- 20,000 a year are needed of this link between a robot's vacuum holder and an elastomer suction cup; it also carries the air.
- Datum: the holder's flat face, 17 mm across; distances run down from it, towards the work.
- Holder, above: port M10 x 1.5 - 6H, 9 mm deep, countersunk to 10.5 mm, vacuum on its axis, own seal.
- Cup, below: a 20 mm neck starts at 9.5 mm; its cavity roof is at 18 mm. The elastomer is moulded round this part, in a mould that must shut on it at the neck's top and round the air opening.
- Metal may show in the roof only within an 11 mm circle, and not project.
- Loads: 134 N pull; 37 N sideways at 26.5 mm; 10 N m from a common spanner.
- Mass: at most 12 g.
- Indoors, 5 to 50 °C, traces of oil.

Steel would weigh about 27 g in this shape, so the stud is 6061-T6, at about 9 g. Drawn 15 mm hexagon bar supplies the spanner flats and a true surface for the mould to shut on; the rest is turned.

Thread, relief and seat are cut in one chucking to keep the seat square. The 8 mm spigot clears the port's bottom, and the 7.9 mm relief lets the seat close. At 10 N m on dry threads the preload is about 5 kN, or 113 MPa on the relief's 44 mm²; with twist, side force and pull it comes to about 165 MPa, under the 240 MPa yield.

In the neck, a 12 mm waist sits above a 4 mm flange that keeps the bar's flats, so the elastomer can neither pull off nor turn. Buried edges are chamfered. A 7 mm nose ends flush with the roof and gives the mould a face to seal on round the 2.5 mm bore.

CAD program (CadQuery, mm):

```python
"""Stud.

The origin is on the axis at the neck's top, 9.5 mm below the holder's face; z points up, towards the holder.
"""

import math
import cadquery as cq

CUP_H = 17
ROOF_H = 8.5
HEX_AF = 15
HEX_CORNER_D = 16.6
HEX_H = 9.5
HEX_FACE_D = 15.5
HEX_CHAMFER = 45
THREAD_D = 10
PITCH = 1.5
CREST_D = 9.95
ROOT_D = 8.05
ROOT_W = PITCH / 6
THREAD_ANGLE = 60
THREAD_START = 0.6  # from the tip to the first groove, on +x
SPIGOT_L = 8
TIP_D = 8
RELIEF_D = 7.9
RELIEF_L = 2
RELIEF_R = 0.8
BORE_D = 2.5
MOUTH_D = 3.1
FOOT_L = 1  # the hexagon runs on into the neck
ANCHOR_FACE_D = 14.8  # buried edges are chamfered all round
WAIST_D = 12
WAIST_L = 2.5
ANCHOR_R = 0.4  # inside corners
FLANGE_T = 4  # keeps the bar's flats, so that the cup can neither pull off nor turn
NOSE_D = 7  # flush with the roof; the mould shuts on it round the bore


def tan(degrees):
    return math.tan(math.radians(degrees))


TIP_Z = HEX_H + SPIGOT_L
WAIST_Z = -FOOT_L - WAIST_L
FLANGE_Z = WAIST_Z - FLANGE_T
NOSE_Z = ROOF_H - CUP_H
HEX_DROP = (HEX_CORNER_D - HEX_FACE_D) / 2 * tan(HEX_CHAMFER)
ANCHOR_DROP = (HEX_CORNER_D - ANCHOR_FACE_D) / 2 * tan(HEX_CHAMFER)


def corners(body, *points):
    """The body's round edges through the given (radius, z) points."""
    return body.edges("%CIRCLE").filter(
        lambda e: any(abs(e.radius() - r) < 1e-3 and abs(e.Center().z - z) < 1e-3 for r, z in points)
    )


def thread_groove():
    """One turn of the thread's groove, rising from z = 0 on +x."""
    root, rim = ROOT_D / 2, THREAD_D / 2
    mouth = ROOT_W / 2 + (rim - root) * tan(THREAD_ANGLE / 2)
    helix = cq.Wire.makeHelix(PITCH, PITCH, root)
    return (
        cq.Workplane("XZ")
        .polyline([(root, -ROOT_W / 2), (rim, -mouth), (rim, mouth), (root, ROOT_W / 2)])
        .close()
        .sweep(helix, isFrenet=True)
    )


def stud_blank():
    """The stud as turned, before it is drilled and threaded."""
    nose, waist, face, corner = NOSE_D / 2, WAIST_D / 2, ANCHOR_FACE_D / 2, HEX_CORNER_D / 2
    relief, crest, tip = RELIEF_D / 2, CREST_D / 2, TIP_D / 2
    blank = (
        cq.Workplane("XZ")
        .polyline([
            (0, NOSE_Z), (nose, NOSE_Z), (nose, FLANGE_Z),
            # Flange and waist
            (face, FLANGE_Z), (corner, FLANGE_Z + ANCHOR_DROP), (corner, WAIST_Z - ANCHOR_DROP), (face, WAIST_Z),
            (waist, WAIST_Z), (waist, -FOOT_L),
            # Hexagon; its top is the seat against the holder
            (face, -FOOT_L), (corner, ANCHOR_DROP - FOOT_L), (corner, HEX_H - HEX_DROP), (HEX_FACE_D / 2, HEX_H),
            # Relief and spigot, chamfered 45 degrees at both ends of the thread
            (relief, HEX_H), (relief, HEX_H + RELIEF_L), (crest, HEX_H + RELIEF_L + crest - relief),
            (crest, TIP_Z - (crest - tip)), (tip, TIP_Z), (0, TIP_Z),
        ])
        .close()
        .revolve(360, (0, 0, 0), (0, 1, 0))
    )
    blank = corners(blank, (relief, HEX_H)).fillet(RELIEF_R)
    blank = corners(blank, (nose, FLANGE_Z), (waist, WAIST_Z), (waist, -FOOT_L)).fillet(ANCHOR_R)
    # Flats of the drawn bar
    flat, side = HEX_AF / 2, HEX_AF * tan(30)
    bar = (
        cq.Workplane("XY", origin=(0, 0, -TIP_Z))
        .polyline([
            (side, 0), (side / 2, flat), (-side / 2, flat),
            (-side, 0), (-side / 2, -flat), (side / 2, -flat),
        ])
        .close()
        .extrude(2 * TIP_Z)
    )
    return blank.intersect(bar)


stud, groove = stud_blank(), thread_groove()
# Coarse helix, from the tip into the relief
for turn in range(math.ceil((SPIGOT_L - RELIEF_L) / PITCH) + 1):
    stud = stud.cut(groove.translate((0, 0, TIP_Z - THREAD_START - turn * PITCH)))
# Air bore, countersunk at both mouths
for mouth in (cq.Workplane("XY", origin=(0, 0, TIP_Z)), cq.Workplane("YX", origin=(0, 0, NOSE_Z))):
    stud = stud.copyWorkplane(mouth).cskHole(BORE_D, MOUTH_D, 90)

result = stud
```
